A floor plate ties together the four guide units of a gripper array and bolts flat to a carrier with M8 screws from above and two 8 mm dowels; it bears about 70 kg indoors, and 20 are needed a year. From the middle of the tool field (X right, Y rear), the units' inner faces stand at X ±253, Y −355 and Y 385. Each unit is 52 mm deep, with M5 threads and 6 mm dowel holes underneath, 44 mm behind that face: threads at Y −275, −140, −5, 130 and 265 on the sides and X ±65 and ±195 at front and rear, dowels at Y −175 and 165 or X ±170. Shafts set the distance of the right and front units, which need locating lengthwise only, and 5 mm motor leads must cross behind the field at Y 355, standing no more than 1 mm above the plate. The rear motor's leads come in over the rear edge at X 277.

M4 screws from below also hold a sensor post (X 218 and 227, Y 368), a belt idler's post (X 246, Y 374 and 383) and a socket plate (X 300, Y 373.5 and 393.5). A switch (M3, X −247 and −237, Y 284), seven lead clips (M3) and an earth screw (M4, X 264, Y 404) need threads in the plate. Shafts of 12 mm cross above the window and the M8 screws: those along X at a pitch of 26.5 mm, which can be set from 23 to 30 mm, with a gap at Y 0, and those along Y at 25 mm, with one fixed at X 0 from which the others spread to a pitch of 32 mm.

The units must stand square to each other, so I take flat 6061 tooling plate, 10 mm thick, and mill every hole that places a unit in one set-up. The outline is 612 × 846 mm, with notched corners.

The left and rear units each get a dowel hole and a slot in line with it. The right and front units get one cross slot each, so the shafts can set their distance without a fight between dowels.

Unit screws enter from below, with heads sunk 6 mm and 4 mm of plate under them. The M8 slots are mostly in two lines at X ±223, inside the side units, where a key can reach them from above with the shafts along X at 26.5 mm; at 30 mm a shaft covers the slots at Y −106. The eleventh, at X 21, Y −309, lies under a shaft at the 25 mm pitch; a key reaches it once the shafts are spread to 32 mm. The carrier's dowels enter 7 mm from below.

A 416 × 614 mm window and long slots under the units take out weight. The leads lie in channels 15 mm wide and 4.8 mm deep, which leave 5.2 mm of floor.

The part in CadQuery (millimetres):

```python
"""Base plate. The host carries it under the lines of slots; the units' screws lie outside these, and stay within reach."""

import math
import cadquery as cq

Y_PITCH = 26.5
CLEAR = {3: 3.4, 4: 4.5, 5: 5.5, 6: 6.6}
COUNTERBORE = {3: 6.2, 4: 8, 5: 10, 6: 11}
BASE_DOWEL_D = 6
DOWEL_PLAY = 0.03
DOWEL_SLOT = 2
BASE_T = 10
SIDE_X, FRONT_Y, REAR_Y = 253, -355, 385
LONG_ENDS = (-305, 295)
UNIT_H = 76
AXIS_Z = BASE_T + UNIT_H / 2
FOOT_SCREW_Y = 44
LONG_FEET, SHORT_FEET = (-270, -135, 0, 135, 270), (-195, -65, 65, 195)
FOOT_DOWELS = (-170, 170)
PLATE_OUTER = 53
END_PLATE_T, DRIVE_PLATE_T, MOTOR_PLATE_T = 12, 8, 10
PULLEY_START = DRIVE_PLATE_T + MOTOR_PLATE_T + 1
PULLEY_W = 19
CROSS_BELT_Y = LONG_ENDS[1] + PULLEY_START + 1.5 * PULLEY_W
IDLER_X = 246
IDLER_COLLAR = 2
IDLER_POST_Y = CROSS_BELT_Y + PULLEY_W / 2 + IDLER_COLLAR
IDLER_FEET = (20, 29)
BASE_X = SIDE_X + PLATE_OUTER
BASE_FRONT, BASE_REAR = FRONT_Y - PLATE_OUTER, REAR_Y + PLATE_OUTER
BASE_SHOULDER, BASE_TONGUE = LONG_ENDS[0] - END_PLATE_T, 227
BASE_LEFT_REAR, NOTCH_R = 366, 18
BASE_OUTLINE = [(BASE_TONGUE, BASE_FRONT, 0), (BASE_TONGUE, BASE_SHOULDER, NOTCH_R), (BASE_X, BASE_SHOULDER, 0), (BASE_X, BASE_REAR, 0),
                (-BASE_TONGUE, BASE_REAR, 0), (-BASE_TONGUE, BASE_LEFT_REAR, NOTCH_R), (-BASE_X, BASE_LEFT_REAR, 0),
                (-BASE_X, BASE_SHOULDER, 0), (-BASE_TONGUE, BASE_SHOULDER, NOTCH_R), (-BASE_TONGUE, BASE_FRONT, 0)]
WINDOW_X, WINDOW_Y, WINDOW_R = 208, (-293, 321), 14
HOST_X, HOST_GAPS = 223, (-4, 1, 6)  # the inner screws stand in the gaps between the rows as drawn, so many pitches from the middle
HOST_SLOTS = [(x, y) for x in (-HOST_X, HOST_X) for y in (-253, *[gap * Y_PITCH for gap in HOST_GAPS], 283)] + [(21, -309)]  # for ISO 4762 M8
HOST_DOWELS, HOST_DOWEL_D, HOST_DOWEL_DEPTH = [(-HOST_X, 0), (HOST_X, 0)], 8, 7  # from below, for ISO 8734 pins in the host
HOST_SLOT_W, HOST_SINK_W, HOST_TRAVEL, HOST_SINK = 9, 16, 5, 5
BASE_SCREW_GRIP = 4
RELIEF_Y, RELIEF_W, RELIEF_WEB, LONG_RELIEF, SHORT_RELIEF = 21, 26, 24, 260, 185  # lightening slots under the units
COVER_FRONT = 273
COVER_L = 139
COVER_SCREW = (47, 129)
SOCKET_PLATE_W = 57
SOCKET_PLATE_X, SOCKET_PLATE_Y = SIDE_X + COVER_SCREW[0], COVER_FRONT + COVER_L - SOCKET_PLATE_W / 2
SOCKET_PLATE_FEET = (-10, 10)
EARTH_SINK_D = 9
X_SWITCH_AT = (189.5, 338, 79)
POST_X = 231
POST_FEET, POST_FOOT_Y = (4, 13), 30
Y_SWITCH_AT = (-242, 268)
Y_SWITCH_HOLES = [(-5, 16), (5, 16)]
CHANNEL_W, CHANNEL_DEPTH = 15, 4.8
Y_CHANNEL, Y_CHANNEL_END, X_CHANNEL, X_CHANNEL_END = 355, 262, 277, 416  # middle line and last centre, for each axis's leads
CHANNELS = [((-BASE_X, Y_CHANNEL), (Y_CHANNEL_END, Y_CHANNEL)), ((X_CHANNEL, BASE_REAR), (X_CHANNEL, X_CHANNEL_END))]
CLIPS_X, CLIP_Y, CLIP_REACH = (-295, -195, -95, 5, 105, 195), 433, 12  # along each channel; from its middle to the screw
EARTH_AT = (264, 404)


def drill(points, d, depth):
    """Cutters for flat-bottomed holes from below."""
    return cq.Workplane("XY").pushPoints(points).circle(d / 2).extrude(depth)


def dowel_slot(point, d, turn, thickness):
    width = d + DOWEL_PLAY
    return cq.Workplane("XY").pushPoints([point]).slot2D(DOWEL_SLOT + width, width, turn).extrude(thickness)


def dowel_seats(points, d, thickness):
    """A hole for the first dowel and, in the same plate, a slot in line with it for the second."""
    hole, slot = points
    turn = 90 if hole[0] == slot[0] else 0
    return drill([hole], d + DOWEL_PLAY, thickness).union(dowel_slot(slot, d, turn, thickness))


REAR_UNIT = cq.Location((0, REAR_Y, AXIS_Z))
FRONT_UNIT = cq.Location((0, FRONT_Y, AXIS_Z), (0, 0, 1), 180)
LEFT_UNIT = cq.Location((-SIDE_X, 0, AXIS_Z), (0, 0, 1), 90)
RIGHT_UNIT = cq.Location((SIDE_X, 0, AXIS_Z), (0, 0, 1), -90)
LEFT_HOUSING = LEFT_UNIT * cq.Location((sum(LONG_ENDS) / 2, 0, 0))
RIGHT_HOUSING = RIGHT_UNIT * cq.Location((-sum(LONG_ENDS) / 2, 0, 0))


def on_base(housing_place, along, y):
    """Points under a housing, in the base plate's X and Y."""
    return [tuple(round(v, 3) for v in (housing_place * cq.Location((x, y, 0))).toTuple()[0])[:2] for x in along]


UNIT_FEET = {"front": on_base(FRONT_UNIT, SHORT_FEET, FOOT_SCREW_Y), "left": on_base(LEFT_HOUSING, LONG_FEET, FOOT_SCREW_Y),
             "rear": on_base(REAR_UNIT, SHORT_FEET, FOOT_SCREW_Y), "right": on_base(RIGHT_HOUSING, LONG_FEET, FOOT_SCREW_Y)}
BASE_DOWELS = {"left": on_base(LEFT_HOUSING, FOOT_DOWELS, FOOT_SCREW_Y), "rear": on_base(REAR_UNIT, FOOT_DOWELS, FOOT_SCREW_Y)}
CROSS_DOWELS = {"right": (on_base(RIGHT_HOUSING, FOOT_DOWELS, FOOT_SCREW_Y)[0], 0), "front": (on_base(FRONT_UNIT, FOOT_DOWELS, FOOT_SCREW_Y)[0], 90)}
POST_SCREWS = [(POST_X - x, X_SWITCH_AT[1] + POST_FOOT_Y) for x in POST_FEET]
IDLER_SCREWS = [(IDLER_X, IDLER_POST_Y + y) for y in IDLER_FEET]
SOCKET_PLATE_SCREWS = [(SOCKET_PLATE_X, SOCKET_PLATE_Y + y) for y in SOCKET_PLATE_FEET]
Y_SWITCH_SCREWS = [(Y_SWITCH_AT[0] + x, Y_SWITCH_AT[1] + y) for x, y in Y_SWITCH_HOLES]
CLIP_SCREWS = [(x, Y_CHANNEL - CLIP_REACH) for x in CLIPS_X] + [(X_CHANNEL + CLIP_REACH, CLIP_Y)]
SCREWS_FROM_BELOW = [(5, COUNTERBORE[5], sum(UNIT_FEET.values(), [])), (4, COUNTERBORE[4], POST_SCREWS + IDLER_SCREWS), (4, EARTH_SINK_D, SOCKET_PLATE_SCREWS)]
BASE_THREADS = {4: [EARTH_AT], 3: Y_SWITCH_SCREWS + CLIP_SCREWS}
BASE_RELIEFS = [(length, turn, [p for unit in units for p in on_base(unit, [side * (length + RELIEF_WEB) / 2 for side in (-1, 1)], RELIEF_Y)])
                for length, turn, units in ((SHORT_RELIEF, 0, (FRONT_UNIT, REAR_UNIT)), (LONG_RELIEF, 90, (LEFT_HOUSING, RIGHT_HOUSING)))]

plate = cq.Workplane("XY").polyline([(x, y) for x, y, _ in BASE_OUTLINE]).close().extrude(BASE_T)
for x, y, radius in BASE_OUTLINE:
    if radius:
        plate = plate.edges(cq.selectors.NearestToPointSelector((x, y, BASE_T / 2))).fillet(radius)

window = (
    cq.Workplane("XY", origin=(0, sum(WINDOW_Y) / 2, 0))
    .rect(2 * WINDOW_X, WINDOW_Y[1] - WINDOW_Y[0])
    .extrude(BASE_T)
    .edges("|Z")
    .fillet(WINDOW_R)
)
plate = plate.cut(window)
for length, turn, centres in BASE_RELIEFS:
    plate = plate.cut(cq.Workplane("XY").pushPoints(centres).slot2D(length, RELIEF_W, turn).extrude(BASE_T))

top = cq.Workplane("XY", origin=(0, 0, BASE_T))
for width, depth in ((HOST_SLOT_W, BASE_T), (HOST_SINK_W, HOST_SINK)):
    plate = plate.cut(top.pushPoints(HOST_SLOTS).slot2D(HOST_TRAVEL + width, width, 90).extrude(-depth, combine=False))
for start, end in CHANNELS:
    # centred on the plate's edge, so that the channel runs out of it
    length = 2 * math.dist(start, end) + CHANNEL_W
    turn = math.degrees(math.atan2(end[1] - start[1], end[0] - start[0]))
    plate = plate.cut(top.pushPoints([start]).slot2D(length, CHANNEL_W, turn).extrude(-CHANNEL_DEPTH, combine=False))

for size, sink, points in SCREWS_FROM_BELOW:
    plate = plate.cut(drill(points, CLEAR[size], BASE_T))
    plate = plate.cut(drill(points, sink, BASE_T - BASE_SCREW_GRIP))
for points in BASE_DOWELS.values():
    plate = plate.cut(dowel_seats(points, BASE_DOWEL_D, BASE_T))
for point, turn in CROSS_DOWELS.values():
    plate = plate.cut(dowel_slot(point, BASE_DOWEL_D, turn, BASE_T))
plate = plate.cut(dowel_seats(HOST_DOWELS, HOST_DOWEL_D, HOST_DOWEL_DEPTH))
for size, points in BASE_THREADS.items():
    plate = plate.cut(drill(points, size, BASE_T))

result = plate
```
